Each boat has three diesel tanks of about 700 L, so we need twelve of these a year: the wrapper that makes bottom, starboard side and top.

Datum is the middle of the tank's underside. The two end plates are 950 mm wide and 1,325 high, with 10 mm round corners to starboard; their outer faces are 590 mm apart. A baffle of the same outline stands halfway between them. A flat plate closes the port side. The bottom stands on two bars, 80 mm wide, 290 mm to each side of the middle. A tank head with a 90 mm neck is welded into the top, 150 mm aft and 340 mm to starboard of the middle.

With the filler pipe full, fuel stands 1.5 m above the bottom, and waves can raise that load by half. The tank must not leak in a salty, shaking tank room, which a bulkhead parts from the engine room.

Every weld on a fuel tank is a possible leak, so I fold three walls from one sheet. The two starboard edges become bends, and only the port edges, the ends, the baffle and the head are left to weld. The port side stays open until the baffle is welded in.

The sheet is 5 mm 5052-H32, which bends and welds well and needs no paint against diesel. Fuel 1.5 m deep presses with 12 kPa. Between an end plate and the baffle the wall spans 282 mm, so it sees 0.012 x 282² / (2 x 5²) = 19 MPa, and 29 in waves.

The inside radius is 10 mm, two thicknesses, and matches the end plates' corners. The wrapper is 590 mm wide, flush with the ends' outer faces. The hole for the head is 90.3 mm, and is cut while the sheet is flat.

The part in CadQuery (millimetres):

```python
"""Tank shell. Bottom, starboard side and top in one folded sheet."""

import cadquery as cq

FIT = 0.15  # root gap of a weld, once the plate is trimmed and dogged down

TANK = (590, 960, 1330)
TANK_WALL = 5
TANK_BEND = 10


def tank_section(gap, corner=TANK_BEND):
    half, foot, top = TANK[1] / 2 - TANK_WALL, TANK_WALL + gap, TANK[2] - gap
    return (
        cq.Workplane("YZ")
        .polyline([(-half, top), (-half, foot), (half - gap, foot), (half - gap, top)])
        .close()
        .extrude(TANK[0] / 2, both=True)
        .edges("|X and >Y")
        .fillet(corner)
    )


TANK_HEAD = (150, 340, TANK[2] + TANK_WALL)
TANK_NECK = 90

sheet = tank_section(-TANK_WALL, TANK_BEND + TANK_WALL).cut(tank_section(0))
neck = cq.Workplane("XY", origin=TANK_HEAD).circle(TANK_NECK / 2 + FIT).extrude(-TANK_WALL)

result = sheet.cut(neck)
```
